- Holds the inboard end of a speed controller's box down on a drone's arm tube.
- Reference: x from the rotor axis toward the craft's centre, z up from the tube's axis.
- Tube: 50 mm outside, its sides and underside plain between x = 111 and 181.
- Box: 50 mm wide, standing on the tube's crown at z = 25. Each side has M3 threads at x = 120 and x = 172, z = 36. Its outboard end is screwed to the motor's mount with one M3 on each side, at x = 48, z = 36; the two joints lie 44 mm apart.
- The box's lid seam is at z = 42 and must stay free, so that the lid comes off with the box in place.
- Load: box and controller weigh about 0.5 kg; allow 50 N in any direction for vibration and landings.
- It sits in spray, under the propeller's wash.
- Yearly number: 800.

Fifty newtons is little, so the strap is thin sheet: 1.52 mm 5052, cut flat by laser and rolled round the tube. This alloy takes the bend without cracking.

Tube and box are both 50 mm wide, so a plain U with a 50 mm inside fits both, and its legs run straight up from the tube's sides. Four ears rise round the screw holes to z = 41, just under the lid's seam.

The strap is 70 mm long, from x = 111 to 181. A window takes out the middle of its underside and leaves two bands 17 mm wide, one in line with each pair of screws. Above z = 11 the bands are joined, so it stays one piece and goes on in one move. The four band legs have 4 × 17 × 1.52 = 103 mm² of section, so 50 N upward gives about 0.5 MPa.

The strap alone could turn and slide on the round tube, so a push sideways or along it goes to the two screws at the box's outboard end. Sideways is the worse: 50 N acts about 85 mm inboard of them and 45 mm above the tube's axis. Each screw then takes 50 × 85 / 44 = 97 N along the tube and 50 × 45 / 44 = 51 N up or down, together 110 N, which is little for an M3.

The part in CadQuery (millimetres):

```python
"""Controller strap. Here x points away from the craft's centre, so the brief's x = 111 is -111."""

import cadquery as cq

THIN = 1.52
CLEAR = {2.5: 2.9, 3: 3.4, 4: 4.5, 6: 6.6}
TUBE_D = 50
ESC_BACK = -203
SIDE_SCREW_Z = 36
STRAP_SCREWS, STRAP_FROM, STRAP_TO, STRAP_TOP, STRAP_EAR = (-172, -120), -181, -111, 33, 5
STRAP_WINDOW = (-164, -128, 11, 10)  # from, to, top, corner radius


def strap_side():
    x0, x1, top, r = STRAP_WINDOW
    window = (
        cq.Workplane("XZ")
        .moveTo(x0, -80)
        .rect(x1 - x0, top + 80, centered=False)
        .extrude(TUBE_D, both=True)
        .edges("|Y")
        .fillet(r)
    )
    ears = (
        cq.Workplane("XZ")
        .pushPoints([(x, STRAP_TOP) for x in STRAP_SCREWS])
        .slot2D(2 * (SIDE_SCREW_Z - STRAP_TOP) + 2 * STRAP_EAR, 2 * STRAP_EAR, 90)
        .extrude(TUBE_D, both=True)
    )
    holes = (
        cq.Workplane("XZ")
        .pushPoints([(x, SIDE_SCREW_Z) for x in STRAP_SCREWS])
        .circle(CLEAR[3] / 2)
        .extrude(TUBE_D, both=True)
    )
    return (
        cq.Workplane("XZ")
        .moveTo(STRAP_FROM, -60)
        .rect(STRAP_TO - STRAP_FROM, STRAP_TOP + 60, centered=False)
        .extrude(TUBE_D, both=True)
        .edges("|Y and >Z")
        .fillet(3)
        .union(ears)
        .cut(window)
        .cut(holes)
    )


strap = (
    cq.Workplane("YZ", origin=(0, 0, TUBE_D))
    .slot2D(3 * TUBE_D + 2 * THIN, TUBE_D + 2 * THIN, 90)
    .slot2D(3 * TUBE_D, TUBE_D, 90)
    .extrude(ESC_BACK)
    .intersect(strap_side())
)

result = strap
```
